- Two upright plates, one on each side of a pipetting arm, carry the rails on which its tips travel. The right one is described; the left is mirrored. 400 a year.
- Datum: y to the rear from the machine's deck edge, z from the plate's middle height.
- Bulkheads stand at y -36 and y 482. Each has M4 clearance holes at z -68, 0, 68 and 4 mm dowel holes at z ±52.
- Four 9 mm wide rails, y -30 to 480, at z ±82 and ±38, on the inner face. M3 screws every 60 mm from y -15. They must be parallel to each other and true to the dowels.
- On the outer face, M4 spacers at (340, -20) and (204, -66); on the left plate also a cable tray at (100, 62) and (220, 62).
- A buffer's M4 screw enters the right plate's top edge at y 106.
- Load: 30 N upward near the front end, held at the rear.

The rails' alignment matters most, and strength hardly at all. An 8 mm plate of aluminium 6061-T6, 518 x 192 mm, is laser-cut. Both ends and four rail seats are then milled in one set-up.

Each seat is 1 mm deep and 12 mm wide. The rail is pushed against its outer shoulder, which leaves 3 mm for the tool and the fitter. Dowels in the end faces carry that line to the bulkheads.

The height follows from the rails. As a beam the plate is very stiff: 30 x 482³ / (3 x 69,000 x 4.6 million) = 0.004 mm. So four windows, 100 x 52 mm, can save weight between the inner rails.

Holes for spacers and tray are repeated above and below the middle. Turned over, the same plate serves on the left, and the shop makes one piece. The M4 end threads are 14 mm deep. It stays uncoated, which keeps the fits true.

The part in CadQuery (millimetres):

```python
"""Spine plate. About the middle of its height; turned over, it serves on the left. Each rail is pushed against the outer shoulder of its seat, and dowels carry that line to the bulkheads."""

import math
import cadquery as cq

REAR = (0, 1, 0)
FRONT = (0, -1, 0)
SIDES = (-1, 1)
PITCH = {2.5: 0.45, 3: 0.5, 4: 0.7, 5: 0.8, 6: 1.0, 8: 1.25, 10: 1.5}
MINI_RAIL_W = 9
MINI_PITCH = 20
BUFFER = 10
PRESS = 0.02
DOWEL = 4
DOWEL_IN = 8
STEP_Y = 482
SPINE_T = 8
SPINE_H = 192
SPINE_SCREW_RISE = (-68, 0, 68)
SPINE_DOWEL_RISE = (-52, 52)
RAIL_SEAT, RAIL_SEAT_W = 1, 12
SPINE_WINDOWS = [(y, y + 100, -26, 26) for y in range(-10, 351, 120)]
FRONT_WALL, REAR_WALL = (-44, -36), (STEP_Y, STEP_Y + 10)
GUIDE_SPACERS = ((340, 530), (204, 484))
HEAD_Z = 550
RAIL_RISE = (82, -38)
Y_RAIL_SCREWS = [-15 + 3 * MINI_PITCH * k for k in range(9)]
Y_TRAY_SCREW_Y = (100, 220)
Y_TRAY_SCREW_RISE = 62
Y_TRAVEL = 350
CAGE_Y = (-11.3, 6.5)
BRIDGE_T = 6
Y_BUFFER = 15
Y_REAR = REAR_WALL[0] - Y_BUFFER - BRIDGE_T - CAGE_Y[1]
Y_BUFFER_Y = Y_REAR - Y_TRAVEL + CAGE_Y[1] - BUFFER / 2


def holes(body, plane, points, d, depth):
    """Blind holes into the face that plane lies on."""
    return body.copyWorkplane(cq.Workplane(plane)).pushPoints(points).circle(d / 2).cutBlind(-depth)


def tapped(body, plane, points, size, depth):
    """Blind threads, with the tap drill two pitches deeper."""
    pitch = PITCH[size]
    body = holes(body, plane, points, size, depth)
    return holes(body, plane, points, round(size - pitch, 2), depth + 2 * pitch)


def dowel_seats(body, plane, points, d=DOWEL, depth=DOWEL_IN):
    """Reamed so that the dowels are pressed in."""
    return holes(body, plane, points, d - PRESS, depth)


def window(a0, a1, b0, b1, r):
    return (
        cq.Workplane("YZ", origin=(0, (a0 + a1) / 2, (b0 + b1) / 2))
        .box(a1 - a0, b1 - b0, 2 * SPINE_T)
        .edges("|X")
        .fillet(r)
    )


RAILS = [s * rise for s in SIDES for rise in RAIL_RISE]
RAIL_SEATS = [math.copysign(abs(rise) + (MINI_RAIL_W - RAIL_SEAT_W) / 2, rise) for rise in RAILS]

(front, rear), half = (FRONT_WALL[1], REAR_WALL[0]), SPINE_H / 2
middle = (front + rear) / 2
fixings = [*[(y, z - HEAD_Z) for y, z in GUIDE_SPACERS], *[(y, Y_TRAY_SCREW_RISE) for y in Y_TRAY_SCREW_Y]]

part = (
    cq.Workplane("YZ")
    .moveTo(middle, 0)
    .rect(rear - front, SPINE_H)
    .pushPoints([(y, rise) for y in Y_RAIL_SCREWS for rise in RAILS])
    .circle(3 / 2)
    .pushPoints([(y, s * z) for y, z in fixings for s in SIDES])
    .circle(4 / 2)
    .extrude(SPINE_T / 2, both=True)
)
for room in SPINE_WINDOWS:
    part = part.cut(window(*room, 16))

part = part.cut(
    cq.Workplane("YZ", origin=(-SPINE_T / 2, 0, 0))
    .pushPoints([(middle, rise) for rise in RAIL_SEATS])
    .rect(rear - front, RAIL_SEAT_W)
    .extrude(RAIL_SEAT)
)

for y, outward in ((front, FRONT), (rear, REAR)):
    end = cq.Plane(origin=(0, y, 0), xDir=(0, 0, 1), normal=outward)
    part = tapped(part, end, [(rise, 0) for rise in SPINE_SCREW_RISE], 4, 14)
    part = dowel_seats(part, end, [(rise, 0) for rise in SPINE_DOWEL_RISE])

top = cq.Plane(origin=(0, 0, half), xDir=(1, 0, 0), normal=(0, 0, 1))
part = tapped(part, top, [(0, Y_BUFFER_Y)], 4, 8)

result = part
```
